The crank of a hand-cranked toy launcher overhangs its frame, and this outrigger supports it near the hand. Four posts carry it. Their pegs have a 4.15 mm shank and a flange 4.95 mm across and 1.0 mm deep, and sit at (0, 0), (25.4, 0), (0, 12.7) and (25.4, 12.7) mm. Each peg is 6.2 mm long, and its split end has a bead 4.8 mm across that snaps into the recess on the hole's far side. The crank's acetal hub turns at (12.7, 12.7), tapering from 8.6 mm at the outer face to 8.4 mm at the inner. The space between posts and crank is one layer of 6.35 mm, with 0.25 mm to spare. A push of 25 N on the knob can put 50 N on the hub, at up to 120 turns a minute. The plate belongs to a building system with a 12.7 mm grid and should stay useful in other models. 60,000 are needed a year.

An 8.8 mm bore takes the hub with 0.2 mm of play at its thick end. Less its two 0.4 mm lead-ins, it can bear over 5.55 mm once the hub's taper has bedded in, so 50 N gives 50/(8.6 × 5.55) = 1 MPa. Acetal runs dry on ABS at that pressure, and no bush is needed.

The bore replaces one hole of a plate with two rows of three. A 12 mm boss surrounds it with 1.6 mm of wall. The other five grid holes and two between the rows stay standard, 4.2 mm with 5.0 mm recesses, so the plate can be used elsewhere.

It is moulded in ABS, 37.9 x 25.2 mm, and cored from both faces to a 1.4 mm web. All bores run along the mould's opening, so two plates suffice.

CAD program (build123d, mm):

```python
"""Beam 2x3. The outrigger: one hole is the bearing of the crank's hub."""

import math
from build123d import *

PITCH = 12.7
LAYER = PITCH / 2
EDGE = 6.25  # from a hole to the edge of its beam
HOLE = 4.2
RECESS, RECESS_DEPTH = 5.0, 1.4  # takes a pin's flange or bead; its floor is a cone of 45 degrees that leads the pin in
LEAD_IN = 0.4  # at each end of the bearing's bore
DRAFT = 1
BOSS, RIM, RIB, WEB = 7.2, 1.2, 1.2, 1.4  # web
NOTCH = 0.8
LEAST_POCKET = 1.5  # mm2
CORE_RIM = 1.6
CRANK_BEARING = 8.8


def strips(lines, width, rounded=False):
    """A strip along each line."""
    with BuildSketch() as sketch:
        faces = []
        for a, b in lines:
            shape = SlotCenterToCenter if rounded else Rectangle
            strip = shape(math.dist(a, b), width, mode=Mode.PRIVATE)
            faces.append(Pos((a[0] + b[0]) / 2, (a[1] + b[1]) / 2) * Rot(Z=math.degrees(math.atan2(b[1] - a[1], b[0] - a[0]))) * strip)
        add(faces)
    return sketch.sketch


def notched(outline, notches):
    """An outline with a V at each (x, y, direction of the edge)."""
    with BuildSketch() as sketch:
        add(outline)
        if notches:
            with Locations([Location((x, y), angle) for x, y, angle in notches]):
                RegularPolygon(NOTCH, 4, mode=Mode.SUBTRACT)
    return sketch.sketch


def pockets(outline, holes, ribs, notches=(), rim=RIM, hubs=()):
    """What is cored out of a face, between its rim, bosses and ribs. Hubs are larger bosses, as (centre, diameter)."""
    with BuildSketch() as sketch:
        add(outline)
        offset(amount=-rim)
        with Locations(holes):
            Circle(BOSS / 2, mode=Mode.SUBTRACT)
        for centre, diameter in hubs:
            with Locations(centre):
                Circle(diameter / 2, mode=Mode.SUBTRACT)
        if notches:
            with Locations([Location((x, y), angle) for x, y, angle in notches]):
                RegularPolygon(NOTCH + 1.3 * rim, 4, mode=Mode.SUBTRACT)
        if ribs:
            add(strips(ribs, RIB), mode=Mode.SUBTRACT)
    return Sketch([face for face in sketch.faces() if face.area > LEAST_POCKET])


def drafted(outline, half, draft=DRAFT):
    """A plate about z = 0 whose walls lean in from that parting plane."""
    with BuildPart() as plate:
        extrude(outline, half, taper=draft)
        mirror(about=Plane.XY)
    return plate.part


def cores(sketch, face, depth, draft=DRAFT, both=True):
    """The steel that sinks a sketch into the face at z = face, and into the one opposite. That one has the least draft, and keeps the piece on the ejector side."""
    steel = []
    for side, angle in ((1, draft), (-1, DRAFT / 2))[:1 + both]:
        mouth = Plane((0, 0, side * face), z_dir=(0, 0, -side))
        for pocket in sketch.faces():
            stub = Solid.extrude(Pos(Z=side * face) * pocket, mouth.z_dir * depth)
            steel.append(stub.draft([wall for wall in stub.faces() if abs(wall.normal_at().Z) < 0.5], mouth, angle))
    return steel


def pin_hole(reach=LAYER, draft=DRAFT, play=0):
    """The system's hole through the layer about z = 0: a land, and to each side a cone and a recess that runs out. With play it turns on a plain peg."""
    land = LAYER / 2 - RECESS_DEPTH
    floor = land + (RECESS - HOLE) / 2
    upper = [(HOLE / 2 + play, land), (RECESS / 2 + play, floor), (RECESS / 2 + play + (reach - floor) * math.tan(math.radians(draft)), reach), (0, reach)]
    with BuildPart() as hole:
        with BuildSketch(Plane.XZ):
            Polygon(*[(r, -z) for r, z in reversed(upper)], *upper, align=None)
        revolve(axis=Axis.Z)
    return hole.part


def led_in(diameter, length):
    """A round bore about z = 0, with a lead-in at each end."""
    upper = [(diameter / 2, length / 2 - LEAD_IN), (diameter / 2 + LEAD_IN, length / 2), (0, length / 2)]
    with BuildPart() as bore:
        with BuildSketch(Plane.XZ):
            Polygon(*[(r, -z) for r, z in reversed(upper)], *upper, align=None)
        revolve(axis=Axis.Z)
    return bore.part


def ribbed(outline, holes, ribs, notches, hubs=()):
    """A beam about z = 0: a web in the middle, cored from both faces."""
    with BuildPart() as beam:
        add(drafted(notched(outline, notches), LAYER / 2))
        add(cores(pockets(outline, holes, ribs, notches, hubs=hubs), LAYER / 2, (LAYER - WEB) / 2), mode=Mode.SUBTRACT)
        with Locations(holes):
            add(pin_hole(), mode=Mode.SUBTRACT)
    return beam.part


def wide_beam(count, hubs=()):
    """Two holes wide, with a middle row."""
    end = (count - 1) * PITCH
    rows = [(i * PITCH, y) for i in range(count) for y in (0, PITCH)]
    middles = [((i + 0.5) * PITCH, LAYER) for i in range(count - 1)]
    notches = [(x, y, 0) for x, _ in middles for y in (-EDGE, PITCH + EDGE)] + [(-EDGE, LAYER, 0), (end + EDGE, LAYER, 0)]
    ribs = [((0, y), (end, y)) for y in (0, PITCH)] + [((i * PITCH, 0), (i * PITCH, PITCH)) for i in range(count)]
    ribs += [((x, y), (x + way * LAYER, y + up * LAYER)) for x, y in rows for way in (-1, 1) for up in (-1, 1)
             if 0 < x + way * LAYER < end or 0 < y + up * LAYER < PITCH]
    with BuildSketch() as outline:
        with Locations((end / 2, LAYER)):
            RectangleRounded(end + 2 * EDGE, PITCH + 2 * EDGE, EDGE)
    return ribbed(outline.sketch, rows + middles, ribs, notches, hubs)


bearing = (PITCH, PITCH)
with BuildPart() as beam:
    add(wide_beam(3, [(bearing, CRANK_BEARING + 2 * CORE_RIM)]))
    with Locations(bearing):
        add(led_in(CRANK_BEARING, LAYER), mode=Mode.SUBTRACT)

result = beam.part
```
